We need the arm that props a corkscrew's handle on the bottle while the cork is drawn; it must also lift crown caps. Origin at its pivot, tool shut, x toward the belly, y toward the head.

It turns on a bush with 6 mm heads, 7.58 mm long overall, held by a 3 mm rivet, and should drag lightly. Shut, it folds over the frame, which is 5.5 mm thick, with rivet heads 6.9 mm across both sides. The frame's front edge, 5.6 mm ahead of the pivot at y = −30, can stop it. Open 158°, a shoulder on the frame's nose, 154° round from the x axis, can stop it too.

The handle wants the lip about 48 mm from the pivot. Lips are 27 to 30 mm across with an 18.5 mm bore, often wet. Caps are 32 mm across and 6 mm high. Proof thrust is 550 N; caps put 2 N m on the open stop. 200,000 a year.

A channel folds over the frame and gives two feet on the glass. It is 1.2 mm sheet, 9.9 mm wide outside and 7.5 mm inside, so the ears grip the bush by 0.04 mm a side and clear the rivet heads by 0.3 mm.

The lip's ledge is 4.25 to 5.75 mm wide. Each wall has a shoulder 4.7 mm long. The 3.3 mm beside the toe slope slightly toward it, and the toe hangs outside the glass, so a wet lip is drawn in rather than let go.

The cap notch is cut into both walls. Two hooks go under the skirt, and the far slope bears on the cap's top. Here the remaining metal lies about 6 mm off the thrust: 550 × 6/6 ≈ 550 MPa. So the steel is stainless 420, formed soft and then hardened.

The bends have a 2.4 mm inside radius, two thicknesses. The web is bowed lengthwise, and its upper end meets the frame's shoulder when open. A coined dish, 0.4 mm deep, seats the rivet on each ear.

CAD program (CadQuery, mm):

```python
"""Lever."""

import math

import cadquery as cq

RIVET_D = 3
PLAY = 0.1
BUSH_HEAD = 1
SHEET = 1.2
GAP = 3.1
FRAME_HALF = GAP / 2 + SHEET
EAR_R, DISH_D, DISH, BOW_R, BOW_TOP, BOW_END = 5.5, 8.2, 0.4, 240, (7.9, -14.5), -5
CHEEK = [(-EAR_R, 0, 0), (-5.3, -9.5, 20), (-2.3, -20, 0.6), (-1.2, -13.5, 2.5), (3.9, -13.5, 3), (4.6, -27, 28), (-1.1, -39.5, 8),
         (-1.7, -47.4, 0.6), (-0.3, -48.2, 2), (3, -47.9, 0.6), (3.6, -50.3, 0.6), (9, -51, 0)]
LEVER_HALF, LEVER_R = FRAME_HALF + BUSH_HEAD + SHEET, 3 * SHEET


def around(r, angle):
    return r * math.cos(math.radians(angle)), r * math.sin(math.radians(angle))


def rounded(corners):
    points = [c[:2] for c in corners]
    face = cq.Sketch().polygon([*points, points[0]])
    for x, y, r in corners:
        if r:
            face = face.vertices(cq.selectors.NearestToPointSelector((x, y, 0))).fillet(r).reset()
    return face


def channel(half, corner_r, depth):
    """A U of sheet, bowed round the Z axis: its web lies at BOW_R and its walls run inward by depth."""
    web, bend, end = -BOW_R, -BOW_R + corner_r, -BOW_R + depth
    return (
        cq.Workplane("XZ")
        .moveTo(end, -half)
        .lineTo(bend, -half)
        .tangentArcPoint((web, corner_r - half), relative=False)
        .lineTo(web, half - corner_r)
        .tangentArcPoint((bend, half), relative=False)
        .lineTo(end, half)
        .lineTo(end, half - SHEET)
        .lineTo(bend, half - SHEET)
        .tangentArcPoint((web + SHEET, half - corner_r), relative=False)
        .lineTo(web + SHEET, corner_r - half)
        .tangentArcPoint((bend, SHEET - half), relative=False)
        .lineTo(end, SHEET - half)
        .close()
        .revolve(360, (0, 0, 0), (0, 1, 0))
    )


outline = rounded([*CHEEK, (*around(2 * EAR_R, BOW_END), 0), (0, 0, 0)]).circle(EAR_R).clean()
cheek = cq.Workplane("XY").placeSketch(outline).extrude(2 * LEVER_HALF, both=True)

rivet_hole = cq.Workplane("XY").circle((RIVET_D + PLAY) / 2).extrude(2 * LEVER_HALF, both=True)
dish = cq.Workplane("XY").workplane(offset=LEVER_HALF - DISH).circle(DISH_D / 2).extrude(DISH)

lever = (
    channel(LEVER_HALF, LEVER_R, 3 * EAR_R)
    .translate((BOW_TOP[0] - BOW_R, BOW_TOP[1], 0))
    .intersect(cheek)
    .cut(rivet_hole)
    .cut(dish)  # the dish round the rivet is coined flat
    .cut(dish.mirror("XY"))
)

result = lever
```
